A toy robot's left arm holds a handlebar grip; once a child has pulled that grip out sideways, the arm can be swung about the shoulder and must stay where it is put, against its own 2 g or so. Put the datum on the shoulder axis in the arm's middle plane. The body's flank lies 7.2 mm inward. The arm turns on a fixed pin, 4.5 mm at the flank and widening to 4.75 mm under an 11.5 mm cap, whose face is 3.55 mm outward. The grip's axis is parallel, 36.4 mm ahead and 5.3 mm lower, and its collar measures 8.2 mm. The hand must not come off the grip sideways. The elbow should look bent downward. We need 100,000 left arms a year.

To hold a pose without extra pieces, the shoulder has its own spring: the eye is slit for 4.5 mm from the body side into two jaws, which close on the pin with 0.1 mm of interference. The rest of the eye runs free. ABS is springy enough, and the whole arm is one moulding.

The shoulder reaches to 0.15 mm from the flank, and its outer face is as far from the cap.

The elbow lies 14.8 mm ahead and 8.3 mm down. The upper rod is 5.8 mm thick, and the forearm 6.2 mm by the elbow and 5.2 mm from its cuff to the hand. Both are grooved, and the elbow is hollowed, from the inner side, which keeps sections thin and sink marks off the visible side.

The hand is an open ring with an 8.6 mm bore, 0.4 mm over the collar. Its gap is 2.2 mm, far narrower than the grip, so the hand is free only when the grip is drawn out.

The part in CadQuery (millimetres):

```python
"""Left arm."""

import cadquery as cq
from math import atan2, cos, degrees, dist, radians, sin, tan


def polar(length, angle, start=(0, 0)):
    return (start[0] + length * cos(radians(angle)), start[1] + length * sin(radians(angle)))


def bearing(a, b):
    return degrees(atan2(b[1] - a[1], b[0] - a[0]))


WALL = 1.2
DRAFT = 1
SLOPE = tan(radians(DRAFT))
FIRM = 0.1  # interference of the sprung jaws, on the pin's diameter
RUNNING = 0.2  # plastic shafts
SLIT = 1.3  # in a spring eye
SHOULDER, ELBOW, HAND = (-10.6, 73), (-25.4, 64.7), (-47, 67.7)
HALF = 20
ARM_X = 27.2
SHOULDER_D = 14.6
SHOULDER_IN = -3.6
SHOULDER_OUT = 3.4
SPACER_D = 11.5
SHOULDER_PIN = 4.5
SHOULDER_TAPER, SHOULDER_FLOAT, SHOULDER_JAW = 0.25, 0.15, 4.5  # the pin widens toward its cap, and two jaws grip its foot
SPACER_END = HALF + SHOULDER_FLOAT - ARM_X
ELBOW_D, ELBOW_HALF, ARM_D, CUFF_D = 10.4, 3.7, 5.8, 6.8
HAND_D = 13.3
HAND_BORE = 8.6
HAND_HALF = 3.4
HAND_GAP = 2.2
FINGERTIP_R = 1


def outline(points, workplane):
    """A closed polygon through (x, y) or (x, y, corner radius), drawn on the workplane."""
    spots = [cq.Vector(p[0], p[1]) for p in points]
    for k, p in enumerate(points):
        here, radius = spots[k], p[2] if len(p) > 2 else 0
        back, on = (spots[k - 1] - here).normalized(), (spots[(k + 1) % len(spots)] - here).normalized()
        half = back.getAngle(on) / 2
        reach = radius / tan(half) if radius else 0
        start = here + back * reach
        workplane = workplane.lineTo(start.x, start.y) if k else workplane.moveTo(start.x, start.y)
        if radius:
            middle = here + (back + on).normalized() * (radius / sin(half) - radius)
            workplane = workplane.threePointArc(middle.toTuple(), (here + on * reach).toTuple())
    return workplane.close()


def inset(points, by):
    """The same polygon with every side moved inward."""
    spots = [cq.Vector(p[0], p[1]) for p in points]
    hand = 1 if sum(spots[k - 1].cross(spots[k]).z for k in range(len(spots))) > 0 else -1
    moved = []
    for k, p in enumerate(points):
        a, b = (spots[k] - spots[k - 1]).normalized(), (spots[(k + 1) % len(spots)] - spots[k]).normalized()
        spot = spots[k] + cq.Vector(-a.y - b.y, a.x + b.x) * (hand * by / (1 + a.dot(b)))
        radius = p[2] if len(p) > 2 else 0
        moved.append((spot.x, spot.y, radius and max(radius - by * (1 if a.cross(b).z * hand > 0 else -1), 0.2)))
    return moved


def rectangle(x0, x1, y0, y1, radius=0):
    return [(x0, y0, radius), (x1, y0, radius), (x1, y1, radius), (x0, y1, radius)]


def strip(a, b, width, radius=0):
    way = bearing(a, b)
    return [(*polar(width / 2, way + turn, end), radius) for end, turn in ((a, -90), (b, -90), (b, 90), (a, 90))]


def stack(levels):
    """A ruled loft through (height, polygon)."""
    wires = [outline(points, cq.Workplane("XY", origin=(0, 0, z))).val() for z, points in levels]
    return cq.Workplane(obj=cq.Solid.makeLoft(wires, True))


def drafted(points, z0, z1):
    """A pad or pocket that narrows from z0 to z1."""
    return stack([(z0, points), (z1, inset(points, abs(z1 - z0) * SLOPE))])


def turned(profile, at=(0, 0), plane="XZ"):
    """A profile of (radius, height, corner radius) revolved about the plane's y axis."""
    return outline(profile, cq.Workplane(plane, origin=(*at, 0))).revolve(360, (0, 0, 0), (0, 1, 0))


def boss(at, d, z0, z1):
    """A round boss or hole of diameter d at z0 that narrows toward z1."""
    return turned([(0, z0), (d / 2, z0), (d / 2 - abs(z1 - z0) * SLOPE, z1), (0, z1)], at)


def shoulder_eye():
    # runs free on the pin, but for the tips of its jaws
    r, tip = (SHOULDER_PIN + RUNNING) / 2, (SHOULDER_PIN - FIRM) / 2
    return turned([(0, SHOULDER_OUT), (r + SHOULDER_TAPER / 2 + 0.05, SHOULDER_OUT), (r + 0.05, SPACER_END + SHOULDER_JAW),
                   (tip + 0.01, SPACER_END + 0.8), (tip, SPACER_END), (0, SPACER_END)])


elbow, hand = ((p[0] - SHOULDER[0], p[1] - SHOULDER[1]) for p in (ELBOW, HAND))
ring, spacer, inner, rod = SHOULDER_D / 2, SPACER_D / 2, SPACER_END, ARM_D / 2
upper, fore = bearing((0, 0), elbow), bearing(elbow, hand)

part = turned([(0, inner), (spacer, inner), (spacer + 0.07, SHOULDER_IN), (ring - 0.05, SHOULDER_IN, 0.4), (ring, 0),
               (ring - 0.07, SHOULDER_OUT - 0.9), (ring - 0.9, SHOULDER_OUT), (0, SHOULDER_OUT)])
for at, d, half in ((elbow, ELBOW_D, ELBOW_HALF), (hand, HAND_D, HAND_HALF)):
    part = part.union(turned([(0, -half), (d / 2 - 0.07, -half, 0.4), (d / 2, 0), (d / 2 - 0.07, half, 0.6), (0, half)], at))
part = part.union(
    cq.Workplane(cq.Plane(origin=(0, 0, 0), xDir=(*polar(1, upper + 90), 0), normal=(*polar(1, upper), 0)))
    .circle(rod)
    .extrude(dist((0, 0), elbow))
)
wrist = dist(elbow, hand) - HAND_D / 2 + 1.3
part = part.union(turned(
    [(0, 0), (rod + 0.2, 0), (rod + 0.2, 7.2), (CUFF_D / 2 - 0.2, 7.5), (CUFF_D / 2 - 0.2, 8.4), (rod - 0.3, 8.8), (rod - 0.3, wrist), (0, wrist)],
    elbow, cq.Plane(origin=(*elbow, 0), xDir=(*polar(1, fore + 90), 0), normal=(0, 0, -1)),
) if False else outline(
    [(0, 0), (rod + 0.2, 0), (rod + 0.2, 7.2), (CUFF_D / 2 - 0.2, 7.5), (CUFF_D / 2 - 0.2, 8.4), (rod - 0.3, 8.8), (rod - 0.3, wrist), (0, wrist)],
    cq.Workplane(cq.Plane(origin=(*elbow, 0), xDir=(*polar(1, fore + 90), 0), normal=(0, 0, -1))),
).revolve(360, (0, 0, 0), (0, 1, 0)))

# the open hand
for end in (HAND_HALF, -HAND_HALF):
    part = part.cut(boss(hand, HAND_BORE + 2 * HAND_HALF * SLOPE, end, 0))
tip = [(HAND_BORE / 2 - 1.8, HAND_GAP / 2 + 1.6, 0), (HAND_BORE / 2 + 0.3, HAND_GAP / 2, FINGERTIP_R),
       (HAND_D / 2 - 0.7, HAND_GAP / 2, FINGERTIP_R), (HAND_D / 2 + 0.8, HAND_GAP / 2 + 2.2, 0)]
gap = [(hand[0] - x, hand[1] + way * y, r) for way in (1, -1) for x, y, r in tip[::way]]
part = part.cut(stack([(-HAND_HALF, inset(gap, -0.1)), (0, gap), (HAND_HALF, inset(gap, -0.1))]))

# eye for the pin; shoulder, elbow and rods are cored
part = (
    part.cut(shoulder_eye())
    .cut(turned([(3.3, inner), (spacer - 1, inner), (spacer - 1.1, -WALL / 2), (3.45, -WALL / 2)]))
    .cut(turned([(3.5, SHOULDER_OUT), (spacer - 0.4, SHOULDER_OUT), (spacer - 0.5, WALL / 2), (3.6, WALL / 2)]))
    .cut(drafted(rectangle(-3.8, 3.8, -SLIT / 2 - 0.1, SLIT / 2 + 0.1), inner, inner + SHOULDER_JAW))
    .cut(boss(elbow, ELBOW_D - 2 * WALL - 0.2, -ELBOW_HALF, ELBOW_HALF - WALL))
    .cut(drafted(strip(polar(ring + 0.1, upper), polar(-ELBOW_D / 2 + 0.1, upper, elbow), 2.6, 0.6), -ELBOW_HALF, 1.3))
    .cut(drafted(strip(polar(ELBOW_D / 2 + 0.1, fore, elbow), polar(-HAND_D / 2 - 0.1, fore, hand), 2.4, 0.6), -ELBOW_HALF, 1.1))
)

result = part
```
